- What it does: a dummy twin exhaust at the tail of a toy kart. It also closes the notch it sits in.
- Datum: centre line, heights from the floor, in mm.
- Tail wall: 1.5 thick, leaning 1° forward toward the top, lower edge at 12. Its inner face is flat to 19 on each side of the centre line.
- Notch in that wall: open at the bottom, top edge at 25.15. It is 33.7 wide at the lower edge and 32.1 at the top.
- Inside, up to height 14, a fixed wall stands about 3.4 behind the tail's outer face.
- It may stand out up to 8 from the tail.
- Fitted before the body is closed, from inside or below.
- Children pull at it, and the kart falls from 850 mm.
- 100,000 a year, at the lowest cost.

Both pipes, the filler for the notch and a flange come in one ABS moulding, so there is one piece to place and glue. It draws straight along the pipes, which have 2° of draft inside and out; the edges of filler and flange, only 1.5 and 1.2 mm deep, have none.

The filler is 31.8 x 10 mm and as thick as the wall, 1.5 mm, so it ends flush. It fits the notch's top with about 0.15 mm on each side. Behind it, a flange of 34.2 x 14 x 1.2 mm laps the wall and covers nearly all of the open part of the notch below the filler. A child who pulls a pipe outward pulls this flange against the wall, and not only the glue. Downward the notch is open and the glue alone holds: the lap is about 59 mm², so a pull of 90 N shears it with 1.5 N/mm². At a pipe's end this pull also acts 7.5 mm outside the lap. Its 675 N mm tilt the flange about its top edge and peel the side laps, only 0.3 to 1.1 mm wide, with about 10 N/mm² at their lower ends (675 x 14 / 935 mm⁴). That is too much to ask of the glue, so the part as drawn does not withstand a downward pull. The flange must become 38 mm wide, for which the wall's inner face has room. The lap is then about 112 mm², the shear 0.8 N/mm² and the peel about 2 N/mm² (675 x 14 / 4,400 mm⁴), and a sound solvent joint in ABS bears several times that. Filler and flange together are 2.7 mm deep, which clears the wall inside.

Each pipe steps down once and ends 6 mm out. The bores are blind, with 1.4 mm left at the bottom, so no dirt gets in. The mouth's walls are about 1.2 mm, and 0.8 mm at the cut corners, where the bore stays square.

The part in FreeCAD (millimetres):

```python
"""Exhaust. The origin lies on the centre line, on the tail's outer face at height 20; z points out of the tail and y up along it."""

import math
import FreeCAD as App
import Part
from FreeCAD import Vector

WALL = 1.5
RIB = 1.2
EXHAUST_X = 8.7
EXHAUST_STEPS = [(14.4, 10, 3.2), (11.6, 7.6, 6)]


def slope(degrees):
    return math.tan(math.radians(degrees))


def plate(x, y, wide, long, z0, z1, draft):
    """A rib, pad or pocket, of these sizes at z0, that narrows toward z1."""
    wires = []
    for z in (z0, z1):
        inset = slope(draft) * abs(z - z0)
        w, h = wide / 2 - inset, long / 2 - inset
        corners = [(x - w, y - h), (x + w, y - h), (x + w, y + h), (x - w, y + h)]
        points = [Vector(px, py, z) for px, py in corners]
        wires.append(Part.makePolygon(points + points[:1]))
    return Part.makeLoft(wires, True, True)


def cut_rectangle(x, w, h, c, z):
    """A rectangle at height z with its corners cut by c."""
    w, h = w / 2, h / 2
    corners = [(w - c, -h), (w, c - h), (w, h - c), (w - c, h),
               (c - w, h), (-w, h - c), (-w, c - h), (c - w, -h)]
    points = [Vector(x + px, py, z) for px, py in corners]
    return Part.makePolygon(points + points[:1])


def stepped(steps, x=0, c=1.4, draft=2):
    """A stepped pipe along z, with cut corners."""
    pipes = []
    for w, h, length in steps:
        inset = slope(draft) * length
        # All eight sides lean in equally, so the corner cuts shrink a little
        top_c = c - (2 - math.sqrt(2)) * inset
        bottom = cut_rectangle(x, w, h, c, 0)
        top = cut_rectangle(x, w - 2 * inset, h - 2 * inset, top_c, length)
        pipes.append(Part.makeLoft([bottom, top], True, True))
    return pipes[0].multiFuse(pipes[1:]).removeSplitter()


def make_exhaust():
    wide, high, _ = EXHAUST_STEPS[0]
    mouth_w, mouth_h, length = EXHAUST_STEPS[-1]

    # Flange and plug
    flange_w, flange_h = 2 * EXHAUST_X + wide + 2.4, high + 4
    flange = Part.makeBox(flange_w, flange_h, RIB, Vector(-flange_w / 2, -0.6 - flange_h / 2, -WALL - RIB))
    flange = flange.makeFillet(1, [e for e in flange.Edges if e.BoundBox.ZLength > RIB / 2])
    plug_w = 2 * EXHAUST_X + wide
    plug = Part.makeBox(plug_w, high, WALL, Vector(-plug_w / 2, -high / 2, -WALL))
    exhaust = flange.fuse(plug).removeSplitter()

    for x in (-EXHAUST_X, EXHAUST_X):
        exhaust = exhaust.fuse(stepped(EXHAUST_STEPS, x=x)).removeSplitter()
        exhaust = exhaust.cut(plate(x, 0, mouth_w - 2.8, mouth_h - 2.8, length + 0.1, -WALL + 0.2, 2))
    return exhaust


result = make_exhaust()
Part.show(result)
```
